This body of a 2U server's front cover (20,000 a year, UL 94 V-0, 35 °C) seats its rim on the chassis between handles 432.5 to 433 mm apart, is at most 88.1 high, lets air through 24% of its face and takes 100 N pulls. From the rim's centre (x right, y up, z forward) it holds two knurled 3.5 mm pins at left and guides two at right, at y ±33, z 14; an M12 lock with 10.4 flats at x 180, z 24; a 6 mm stem at x 205, sliding 5 inward; springs seated at x 186, y ±33; 7.6 thick slider arms under a plate at z 10, with 2.9 screws at x 185.6 and 208.5, y ±21. Centred at x −17, y −3.5 goes a 349.5×65.3×5 grid, squeezing 6 mm foam to 4.2; a nameplate 38×8×0.46 sits at y 34.5.

So many interfaces in one piece call for injection moulding, in PC-ABS V-0 with a 2 mm wall.

- **Length:** 431.6 mm leaves at least 0.9 mm between the handles, for 0.5 mm of moulding tolerance and 0.33 mm of growth.
- **Air:** five 7 mm slots are divided by louvres, which three uprights carry. The uprights also hold the foam 3 mm off the louvres, so its whole face works.
- **Grid:** six rigid hooks with square barbs hold it. Each barb lies behind a slot, so the tool can form it without a lifter.
- **Pins:** the left bosses grip the whole 8 mm knurl. The right holes are 3.9 mm, for running. Both need a slide in the tool.
- **Slider:** rails at z 18 leave its arms 0.2 mm on each side. The stem's slot ends the 5 mm stroke.
- **Screws:** the face is thinned by 0.6 mm round each boss against sink marks.

The model, in FreeCAD:

```python
"""Shell."""

import FreeCAD as App
import Part
from FreeCAD import Vector
from math import radians, sqrt, tan

LENGTH, HEIGHT = 431.6, 88  # with room to grow between the handles, and within the 88.1 of an EIA-310 2U panel
DEPTH, BOW = 35, 8  # depth at the middle, and how far the ends fall back
WALL, RIB, RIB_TIP, ROOT_R = 2, 1.2, 0.9, 0.5
DRAFT, SLOT_DRAFT, RIB_DRAFT, RECESS_DRAFT = 1.5, 1, 0.5, 10
END_R, EDGE_R = 4, 2.5
PLAY = 0.2  # between moulded faces that slide
GRILLE_X, GRILLE_Y, GRILLE_L = -17, -3.5, 346
SLOTS, SLOT_H, SLOT_PITCH, LOUVRE_EDGE = 5, 7, 13.7, 0.6
GRILLE_H = (SLOTS - 1) * SLOT_PITCH + SLOT_H
UPRIGHTS, UPRIGHT_PITCH, UPRIGHT_W, UPRIGHT_BACK = 3, 96, 2, 3
LOUVRE_Z = 22  # the louvres' backs
TIES, TIE_PITCH, TIE_X, TIE_Z = 14, 24, -12, 7  # ribs that tie the top and bottom walls to the grille
GROOVE_W, GROOVE_DEEP = 1.2, 0.4
NOTCH_W, NOTCH_H, NOTCH_DEEP = 2.5, 2, 1
PAD, PAD_R, PAD_X, PAD_RISE = 30, 1.5, -163, 0.5
BADGE_L = 38
BADGE_H = 8
BADGE_R = 2
BADGE_Y = 34.5
BADGE_Z = DEPTH - 0.6  # floor of its pocket
RECESS_H = 24
GRIP_L, WELL_L = 19, 54  # finger recess, and recess for lock and button
GRIP_Z, WELL_Z, FLOOR_T = 21, 24, 2.5  # their floors
SLOT_LEAN = (DEPTH - LOUVRE_Z) * tan(radians(SLOT_DRAFT))
THROAT_L, THROAT_H = GRILLE_L - 2 * SLOT_LEAN, GRILLE_H - 2 * SLOT_LEAN
PLENUM = 3
LAND = 2
FILTER_T = 6
SQUEEZE = 0.3
FILTER_Z = LOUVRE_Z - PLENUM  # the land round the grille, on which the grid's rim pinches the foam
GRID_L = THROAT_L + 2 * LAND
GRID_H = THROAT_H + 2 * LAND
GRID_T = 5
GRID_Z = FILTER_Z - FILTER_T * (1 - SQUEEZE) - GRID_T
HOOK_XS, HOOK_W, HOOK_FOOT, BARB, BARB_H = (-168, -24, 120), 8, 14, 1, 2.8
PIN_D = 3.5
PIN_PITCH = 66
PIN_Z = 14
COLLAR_D = 5.5
COLLAR_T = 1.2
KNURL_L = 8
BARREL_D = 7.5
PIN_HOLE = PIN_D + 2 * PLAY  # running hole
PIN_BORE = PIN_D - 0.02  # press fit: the knurl's crests rise to about 3.7 and bite, but are drawn plain
END_X = LENGTH / 2 - PIN_Z * tan(radians(DRAFT))  # the end wall's outside, at the pins
SINK_X = END_X - COLLAR_T  # seat of a fixed pin's collar, which lies flush with the end wall
CORE_W, CORE_H, CORE_Z = 5.4, 7.4, 21.7  # pocket that cores a fixed pin's boss from the end
LOCK_X = 180
LOCK_D = 12
HOLE_FLATS = 10.7
BUTTON_X = 205
STROKE = 5
STEM = 6
SPRING_X, POST_L, POCKET_W = 186, 4, 7.6  # each spring lies in a pocket of the slider, against a post of the shell
COVER_Z = 10
RAIL_Z = 2 * PIN_Z - COVER_Z  # the slider's arms run between these rails and the cover
BOSS_D, PILOT_D, BOSS_XS, BOSS_Y, RELIEF_D, RELIEF_DEEP = 5.8, 2.4, (SPRING_X - RIB_TIP / 2, 208.5), 21, 9, 0.6
SCREW_HOLE = 3.3
BOSSES = [(x, y) for x in BOSS_XS for y in (BOSS_Y, -BOSS_Y)]


def lean(depth, angle):
    """How far a drafted wall moves over that depth."""
    return depth * tan(radians(angle))


def row(count, pitch):
    """Evenly spaced positions, centred on zero."""
    return [(i - (count - 1) / 2) * pitch for i in range(count)]


def prism(points, direction):
    """Polygon extruded along a vector."""
    return Part.Face(Part.makePolygon(points + points[:1])).extrude(direction)


def block(length, height, depth, at):
    """Box that stands centred on a point."""
    return Part.makeBox(length, height, depth, at - Vector(length / 2, height / 2, 0))


def rounded(length, height, radius, depth, at):
    """Box with rounded corners that stands centred on a point."""
    box = block(length, height, depth, at)
    corners = [e for e in box.Edges if abs(e.CenterOfMass.z - at.z - depth / 2) < depth / 4]
    return box.makeFillet(radius, corners)


def frustum(length, height, depth, angle, at):
    """Drafted box centred on a point, which narrows upwards, or downwards if the depth is negative."""
    x, y, shift = length / 2, height / 2, lean(abs(depth), angle)
    wedge = Part.makeWedge(-x, 0, -y, shift - y, shift - x, x, abs(depth), y, y - shift, x - shift)
    wedge.Placement = App.Placement(at, App.Rotation(Vector(1, 0, 0), 90 if depth > 0 else -90))
    return wedge


def rounded_frustum(length, height, radius, depth, angle):
    """Drafted box with conical corners, which stands on the origin and narrows upwards."""
    x, y, tip = length / 2 - radius, height / 2 - radius, radius - lean(depth, angle)
    along = prism(
        [Vector(-x - radius, -y, 0), Vector(x + radius, -y, 0), Vector(x + tip, -y, depth), Vector(-x - tip, -y, depth)],
        Vector(0, 2 * y, 0),
    )
    across = prism(
        [Vector(-x, -y - radius, 0), Vector(-x, y + radius, 0), Vector(-x, y + tip, depth), Vector(-x, -y - tip, depth)],
        Vector(2 * x, 0, 0),
    )
    up = Vector(0, 0, 1)
    corners = []
    for i, (cx, cy) in enumerate([(x, y), (-x, y), (-x, -y), (x, -y)]):
        foot = Vector(cx, cy, 0)
        corners.append(Part.makeCone(radius, tip, depth, foot, up, 90).rotated(foot, up, 90 * i))
    return along.multiFuse([across] + corners).removeSplitter()


def bowed(inset):
    """All that lies behind the bowed face, moved in by inset."""
    radius = ((LENGTH / 2) ** 2 + BOW ** 2) / (2 * BOW)
    half = LENGTH / 2 + 10
    side = DEPTH - radius + sqrt((radius - inset) ** 2 - half ** 2)
    left, right = Vector(-half, HEIGHT, side), Vector(half, HEIGHT, side)
    arc = Part.Arc(left, Vector(0, HEIGHT, DEPTH - inset), right).toShape()
    rest = Part.makePolygon([right, Vector(half, HEIGHT, 0), Vector(-half, HEIGHT, 0), left])
    return Part.Face(Part.Wire([arc] + rest.Edges)).extrude(Vector(0, -2 * HEIGHT, 0))


def body(inset):
    """The shell's drafted and rounded body, or the room inside it."""
    solid = frustum(LENGTH - 2 * inset, HEIGHT - 2 * inset, DEPTH + 1, DRAFT, Vector(0, 0, 0)).common(bowed(inset))
    ends = [e for e in solid.Edges if e.CenterOfMass.z > 1 and abs(e.CenterOfMass.y) < 1]
    solid = solid.makeFillet(END_R - inset, ends)
    edges = [e for e in solid.Edges if e.CenterOfMass.z > 1 and abs(e.CenterOfMass.y) > HEIGHT / 4]
    return solid.makeFillet(EDGE_R - inset, edges)


def recesses(grow=0, deeper=0):
    """Finger recess and lock recess, each open at its end of the bezel."""
    up = Vector(0, 0, 1)
    both = []
    for side, length, floor in ((-1, GRIP_L, GRIP_Z), (1, WELL_L, WELL_Z)):
        bottom = floor - deeper
        wide = RECESS_H / 2 + grow + lean(BOW, RECESS_DRAFT)
        narrow = wide - lean(DEPTH - bottom, RECESS_DRAFT)
        x = side * (LENGTH / 2 - length + RECESS_H / 2)
        foot = Vector(x, 0, bottom)
        cap = Part.makeCone(narrow, wide, DEPTH - bottom, foot, up, 180).rotated(foot, up, side * 90)
        run = prism(
            [Vector(x, -wide, DEPTH), Vector(x, wide, DEPTH), Vector(x, narrow, bottom), Vector(x, -narrow, bottom)],
            Vector(side * (LENGTH / 2 + 1) - x, 0, 0),
        )
        recess = cap.fuse(run).removeSplitter()
        roots = [
            e for e in recess.Edges
            if e.CenterOfMass.z < bottom + 0.01 and abs(e.CenterOfMass.x) < LENGTH / 2 + 0.5
        ]
        both.append(recess.makeFillet(ROOT_R + grow, roots))
    return Part.makeCompound(both)


def slots():
    """The five slots, less the pad."""
    grow = lean(1, SLOT_DRAFT)
    tall = DEPTH + 1 - LOUVRE_Z
    openings = Part.makeCompound([
        frustum(GRILLE_L + 2 * grow, SLOT_H + 2 * grow, -tall, SLOT_DRAFT, Vector(GRILLE_X, GRILLE_Y + y, DEPTH + 1))
        for y in row(SLOTS, SLOT_PITCH)
    ])
    size = PAD + 2 * SLOT_LEAN
    island = rounded_frustum(size, size, PAD_R + SLOT_LEAN, tall, SLOT_DRAFT)
    return openings.cut(island.translated(Vector(PAD_X, GRILLE_Y, LOUVRE_Z)))


def room():
    """The hollow behind the face, which leaves the louvres, the land and the recesses their walls."""
    flare = 2 * lean(DEPTH - FILTER_Z, SLOT_DRAFT)
    louvres = frustum(
        GRID_L + flare, GRID_H + flare, FILTER_Z - DEPTH, SLOT_DRAFT, Vector(GRILLE_X, GRILLE_Y, DEPTH)
    )

    # the uprights hold the foam off the louvres
    upright_xs = row(UPRIGHTS, UPRIGHT_PITCH)
    starts = [GRILLE_X - THROAT_L / 2] + [x + UPRIGHT_W / 2 for x in upright_xs]
    stops = [x - UPRIGHT_W / 2 for x in upright_xs] + [GRILLE_X + THROAT_L / 2]
    grow = RIB - SLOT_LEAN
    core_deep = DEPTH - LOUVRE_Z - 1
    for start, stop in zip(starts, stops):
        x = (start + stop) / 2
        plenum = block(stop - start, THROAT_H, PLENUM, Vector(x, GRILLE_Y, FILTER_Z))
        cores = Part.makeCompound([  # louvres and pad are cored from behind
            frustum(
                stop - start, SLOT_PITCH - SLOT_H - 2 * grow, core_deep, RIB_DRAFT, Vector(x, GRILLE_Y + y, LOUVRE_Z)
            )
            for y in row(SLOTS - 1, SLOT_PITCH)
        ])
        louvres = louvres.cut(plenum).cut(cores)

    # the louvres' walls run on behind the pad
    near = SLOT_PITCH - SLOT_H / 2 + SLOT_LEAN
    size = PAD - 2 * grow
    middle = frustum(size, SLOT_H - 2 * SLOT_LEAN, core_deep, RIB_DRAFT, Vector(PAD_X, GRILLE_Y, LOUVRE_Z))
    louvres = louvres.cut(middle)
    behind = rounded_frustum(size, size, PAD_R - grow, core_deep, RIB_DRAFT)
    behind = behind.translated(Vector(PAD_X, GRILLE_Y, LOUVRE_Z))
    for side in (1, -1):
        beyond = Vector(PAD_X, GRILLE_Y + side * (near + PAD / 2), LOUVRE_Z)
        outer = behind.common(frustum(2 * PAD, PAD, core_deep, RIB_DRAFT, beyond))
        louvres = louvres.cut(outer)

    reliefs = Part.makeCompound([  # the face is thinned round each boss against sink
        Part.makeCylinder(RELIEF_D / 2, DEPTH, Vector(x, y, RAIL_Z)) for x, y in BOSSES
    ]).common(body(WALL - RELIEF_DEEP))
    return body(WALL).fuse(reliefs).removeSplitter().cut(louvres).cut(recesses(WALL, FLOOR_T))


def end_ribs():
    # Bosses, rails and posts for the latch, and bosses for the fixed pins
    tall, pin_y, post_w = DEPTH - COVER_Z, PIN_PITCH / 2, POCKET_W - PLAY
    thick = 2 * lean(tall, RIB_DRAFT)
    root = RIB_TIP + thick
    barrel = frustum(  # grips a pin's whole knurl
        2 * KNURL_L, BARREL_D + thick, -tall, RIB_DRAFT, Vector(thick / 2 - SINK_X, pin_y, DEPTH)
    )
    barrel = barrel.makeFillet(
        BARREL_D / 2 - PLAY,
        [e for e in barrel.Edges if e.CenterOfMass.z < COVER_Z + 0.01 and abs(e.CenterOfMass.y - pin_y) > 1],
    )

    # rails under a spring and its arm
    cross_rail = frustum(
        root, HEIGHT / 2 - BOSS_Y, RAIL_Z - DEPTH, RIB_DRAFT,
        Vector(BOSS_XS[0], (BOSS_Y + HEIGHT / 2) / 2 + 2, DEPTH),
    )
    long_rail = frustum(
        LENGTH / 2 - BOSS_XS[0], root, RAIL_Z - DEPTH, RIB_DRAFT,
        Vector((BOSS_XS[0] + LENGTH / 2) / 2, pin_y, DEPTH),
    )

    # spring post, and the tie from a boss to the end wall
    post_tall = tall - PLAY
    shift = lean(post_tall, RIB_DRAFT)
    inside = frustum(
        POST_L, post_w - 2 * root + 2 * shift, post_tall, RIB_DRAFT,
        Vector(BOSS_XS[0] - root / 2 + shift - POST_L / 2, pin_y, DEPTH - post_tall),
    )
    post = frustum(
        POST_L, post_w, -post_tall, RIB_DRAFT,
        Vector(BOSS_XS[0] + root / 2 - POST_L / 2, pin_y, DEPTH),
    ).cut(inside)
    tie = frustum(
        LENGTH / 2 - BOSS_XS[1], root, -post_tall, RIB_DRAFT,
        Vector((BOSS_XS[1] + LENGTH / 2) / 2 + 2, BOSS_Y, DEPTH),
    )

    ribs = barrel.fuse(cross_rail).fuse(long_rail).fuse(post).fuse(tie)
    for x in BOSS_XS:
        foot = Vector(x, BOSS_Y, COVER_Z)
        ribs = (
            ribs.fuse(Part.makeCone(BOSS_D / 2, (BOSS_D + thick) / 2, tall, foot))
            .cut(Part.makeCone(PILOT_D / 2, (PILOT_D - thick) / 2, tall, foot))
            .cut(Part.makeCylinder(SCREW_HOLE / 2, 1, foot))  # leads the screw in
        )
    ribs = ribs.removeSplitter()
    return ribs.fuse(ribs.mirror(Vector(0, 0, 0), Vector(0, 1, 0))).common(body(WALL / 2))


def ties():
    # Ribs from the land to the top and bottom walls, which also centre the filter grid and back its hooks
    edge = GRID_H / 2 + PLAY
    half = [(edge - 1, DEPTH + 1), (edge - 1, FILTER_Z), (edge, FILTER_Z), (edge + lean(FILTER_Z - GRID_Z, SLOT_DRAFT), GRID_Z),
            (edge + 2, TIE_Z)]
    backs = Part.makeCompound([
        block(HOOK_W, 1, FILTER_Z - GRID_Z, Vector(x, GRILLE_Y + y, GRID_Z))
        for x in HOOK_XS for y in (GRID_H / 2, -GRID_H / 2)
    ])
    outline = half + [(-y, z) for y, z in reversed(half)]
    bay = prism([Vector(-LENGTH / 2, GRILLE_Y + y, z) for y, z in outline], Vector(LENGTH, 0, 0)).cut(backs)
    thick = RIB_TIP + 2 * lean(DEPTH - TIE_Z, RIB_DRAFT)
    ribs = Part.makeCompound([
        frustum(thick, HEIGHT, TIE_Z - DEPTH, RIB_DRAFT, Vector(TIE_X + x, 0, DEPTH)) for x in row(TIES, TIE_PITCH)
    ])
    return ribs.cut(bay).common(body(WALL / 2))


def barb():
    """A hook's inner face as (y, z): root, neck and square barb."""
    neck = -lean(FILTER_Z - GRID_Z, RIB_DRAFT)
    return [(0, FILTER_Z), (neck, GRID_Z), (neck - BARB, GRID_Z)]


def hook():
    # Stands on the land, with its barb behind an outer slot; the shoulders of its foot stop the grid
    root, neck, edge = barb()
    tip = GRID_Z - BARB_H
    base = Vector(0, 0, FILTER_Z)
    foot = frustum(HOOK_FOOT, 4 * LAND, GRID_Z + GRID_T + PLAY - FILTER_Z, RIB_DRAFT, base)
    post = frustum(HOOK_W, 4 * LAND, tip - FILTER_Z, RIB_DRAFT, base)
    outline = [root, neck, edge, (edge[0], GRID_Z - 0.5), (PLAY, tip), (LAND - PLAY, tip), (LAND, FILTER_Z)]
    profile = prism([Vector(-HOOK_FOOT, y, z) for y, z in outline], Vector(2 * HOOK_FOOT, 0, 0))
    return foot.fuse(post).removeSplitter().common(profile)


def pin_holes(side):
    """Holes through one end: running holes on the right, counterbored press fits and their bosses' pockets on the left."""
    right = Vector(1, 0, 0)
    ys = row(2, PIN_PITCH)
    if side > 0:
        return [Part.makeCylinder(PIN_HOLE / 2, 2 * WALL, Vector(SINK_X - WALL, y, PIN_Z), right) for y in ys]
    core = rounded_frustum(CORE_W, CORE_H, ROOT_R, KNURL_L + WALL - RIB, RIB_DRAFT)
    core = core.rotated(Vector(0, 0, 0), Vector(1, 1, 1), 120)  # its width along y, its height along z
    cores = [core.translated(Vector(-SINK_X - WALL, y, CORE_Z)) for y in ys]
    collars = [Part.makeCylinder(COLLAR_D / 2 + PLAY, WALL, Vector(-SINK_X, y, PIN_Z), -right) for y in ys]
    bores = [Part.makeCylinder(PIN_BORE / 2, KNURL_L + 1, Vector(-SINK_X, y, PIN_Z), right) for y in ys]
    return cores + collars + bores


uprights = Part.makeCompound([
    frustum(UPRIGHT_W, GRILLE_H + RIB, DEPTH - LOUVRE_Z, RIB_DRAFT, Vector(x, GRILLE_Y, LOUVRE_Z))
    for x in row(UPRIGHTS, UPRIGHT_PITCH)
]).common(bowed(UPRIGHT_BACK))
mouths = slots().cut(uprights)  # the slots run on in front of the upright ribs
pad = rounded(
    PAD - 2 * LOUVRE_EDGE, PAD - 2 * LOUVRE_EDGE, PAD_R - LOUVRE_EDGE, BOW, Vector(PAD_X, GRILLE_Y, DEPTH - BOW)
).common(bowed(-PAD_RISE))
grooves = Part.makeCompound([  # a fine groove crosses the louvres over each rib
    block(GROOVE_W, GRILLE_H - SLOT_H, 2 * BOW, Vector(x, GRILLE_Y, DEPTH - BOW))
    for x in row(UPRIGHTS, UPRIGHT_PITCH)
]).cut(bowed(GROOVE_DEEP))
notches = Part.makeCompound([  # a small notch stands over each end of a slot
    block(NOTCH_W, 2 * NOTCH_H, 2 * BOW, Vector(GRILLE_X + x, GRILLE_Y + SLOT_H / 2 + y, DEPTH - BOW))
    for x in row(2, GRILLE_L - NOTCH_W + 2 * LOUVRE_EDGE)
    for y in row(SLOTS, SLOT_PITCH)
]).cut(bowed(NOTCH_DEEP))

shell = body(0).cut(mouths).cut(recesses()).removeSplitter()
face = max((f for f in shell.Faces if isinstance(f.Surface, Part.Cylinder)), key=lambda f: f.Area)
inner = [wire for wire in face.Wires if not wire.isSame(face.OuterWire)]
lower = [e for wire in inner if wire.CenterOfMass.y < 0 for e in wire.Edges]
upper = [e for wire in inner if wire.CenterOfMass.y > 0 for e in wire.Edges]
shell = shell.makeChamfer(LOUVRE_EDGE, lower + upper[::-1])
shell = shell.fuse(pad).removeSplitter().cut(grooves).cut(notches).cut(room()).removeSplitter()
shell = shell.fuse(end_ribs()).removeSplitter().fuse(ties()).removeSplitter()
for x in HOOK_XS:
    for turn in (0, 180):
        shell = shell.fuse(
            hook()
            .translated(Vector(0, THROAT_H / 2, 0))
            .rotated(Vector(0, 0, 0), Vector(0, 0, 1), turn)
            .translated(Vector(x, GRILLE_Y, 0))
        )
shell = shell.removeSplitter()

badge = rounded(BADGE_L + 2 * PLAY, BADGE_H + 2 * PLAY, BADGE_R + PLAY, WALL, Vector(0, BADGE_Y, BADGE_Z))
lock_foot = Vector(LOCK_X, 0, WELL_Z - FLOOR_T)
lock_hole = Part.makeCylinder(LOCK_D / 2 + 0.05, FLOOR_T, lock_foot).common(  # the lock's panel hole, 0.1 over its thread
    block(HOLE_FLATS, RECESS_H, FLOOR_T, lock_foot)
)
stem_slot = rounded(  # the stem's slot ends the stroke
    STEM + STROKE + 2 * PLAY, STEM + 2 * PLAY, ROOT_R, FLOOR_T,
    Vector(BUTTON_X - STROKE / 2 + PLAY, 0, WELL_Z - FLOOR_T),
)
for hole in [badge, lock_hole, stem_slot] + pin_holes(1) + pin_holes(-1):
    shell = shell.cut(hole)

result = shell.removeSplitter()
Part.show(result)
```
